- Cover the port half of a boat's engine hatch and keep spray out. One per boat, 12 a year.
- Datum: the boat's centreline, and the aft edge and top of the raised hatch frame. The frame is 788 mm long and reaches 648 mm outboard.
- A drain channel runs along the centreline, 30 mm to each side and 48 mm deep. The other lid comes to within 10 mm of the centreline.
- A foam gasket, 10 mm thick, is glued under the lid and must be squeezed to 7 mm on the frame.
- Two hinge blocks, 90 mm wide, weld to the outboard edge at 673 mm, centred 186 and 690 mm forward.
- Two 460 mm angles weld beneath, across the boat, at 238 and 518 mm forward.
- Loads: two latches pull down with up to 1 kN each, 110 mm from the centreline; a gas strut pushes with 350 N, mostly outboard when shut.
- A fuel filler's near edge stands 887 mm forward. Sun, salt and green water.

The lid must stay flat enough to press a gasket evenly, yet be light to lift. I make it as an inverted pan in 3 mm 5052: the turned-down skirt stiffens all four edges. It weighs about 5.5 kg.

It measures 838 × 663 mm. That puts it 25 mm beyond the frame at each end, out to the hinge blocks, and to 10 mm from the centreline. The top stands 10 mm above the frame, so the underside leaves the 7 mm that the gasket needs.

The skirt is 45 mm deep and hangs 35 mm below the frame's top, so spray has to climb before it meets the gasket. Along the centreline it dips into the drain channel and stops 13 mm above its floor.

The blank is laser cut and folded on four sides. The corners are drawn together and welded, then painted with the hinge blocks in place. At 12 a year this needs no press tool.

CAD program (build123d, mm):

```python
"""Port lid.

X runs forward from the inside of the transom, Y to port from the centreline, Z up from the underside of the keel.
The hatch frame's aft edge lies at x = 362, and its top at z = 1068.
"""

import functools
from build123d import *

LID_X, LID_Y, LID_Z, LID_T, LID_SKIRT = (337, 1175), (10, 673), 1078, 3, 45
UP, DOWN, FORE, AFT, PORT, STARBOARD = (Vector(v) for v in ((0, 0, 1), (0, 0, -1), (1, 0, 0), (-1, 0, 0), (0, 1, 0), (0, -1, 0)))
SIDES = (1, -1)


def at(x, y, z, way=UP):
    """A place whose Z points the given way; its X lies to port if that is along the boat, and forward if not."""
    way = Vector(way).normalized()
    lead = PORT if abs(way.X) > 0.7 else FORE
    return Plane((x, y, z), x_dir=lead - way * way.dot(lead), z_dir=way).location


def outline(*corners):
    """A face on XY through corners (x, y), or (x, y, radius) where they are rounded."""
    face = Face(Wire.make_polygon([c[:2] for c in corners]))
    for x, y, radius in (c for c in corners if len(c) > 2):
        face = face.fillet_2d(radius, [face.vertices().sort_by_distance((x, y, 0))[0]])
    return face if face.normal_at().Z > 0 else -face


def rectangle(x0, x1, y0, y1, radius=0):
    return outline(*((x, y, radius) if radius else (x, y) for x, y in ((x0, y0), (x1, y0), (x1, y1), (x0, y1))))


def folded(points, thickness, radius):
    """The section of a sheet that lies to the left of a line of points, with this inside radius at each bend."""
    points = [Vector(p) for p in points]
    ways = [(b - a).normalized() for a, b in zip(points, points[1:])]
    near, far = [], []
    for point, before, after in zip(points, [ways[0], *ways], [*ways, ways[-1]]):
        left = (before + after).rotate(Axis.Z, 90) / (1 + before.dot(after))
        turn = before.cross(after).Z
        radii = [(), ()] if abs(turn) < 1e-9 else [(radius + thickness,), (radius,)][:: 1 if turn > 0 else -1]
        near.append((point.X, point.Y, *radii[0]))
        far.append((point.X + left.X * thickness, point.Y + left.Y * thickness, *radii[1]))
    return outline(*near, *far[::-1])


def across(face, x0, x1):
    """A face drawn as (y, z), run along the boat."""
    return Solid.extrude(Plane.YZ.offset(x0) * face, (x1 - x0, 0, 0))


def athwart(face, y0, y1):
    """A face drawn as (x, z), run across the boat."""
    return Solid.extrude(Plane.XZ.offset(-y0) * face, (0, y1 - y0, 0))


def pan(length, width, height, thickness):
    """A folded pan standing on z = 0, its corners drawn together for welding."""
    bend = 2 * thickness
    with BuildPart() as part:
        for size, span, run in ((width, length, across), (length, width, athwart)):
            add(run(folded([(-size / 2, height), (-size / 2, 0), (size / 2, 0), (size / 2, height)], thickness, thickness), bend - span / 2, span / 2 - bend))
            for side in SIDES:
                add(run(rectangle(side * (size / 2 - thickness), side * size / 2, bend + thickness, height), thickness + 0.2 - span / 2, span / 2 - thickness - 0.2))
    return part.part


@functools.cache
def make_port_lid():
    with BuildPart() as part:
        add(at(sum(LID_X) / 2, sum(LID_Y) / 2, LID_Z, DOWN) * pan(LID_X[1] - LID_X[0], LID_Y[1] - LID_Y[0], LID_SKIRT, LID_T))
    return part.part


result = make_port_lid()
```
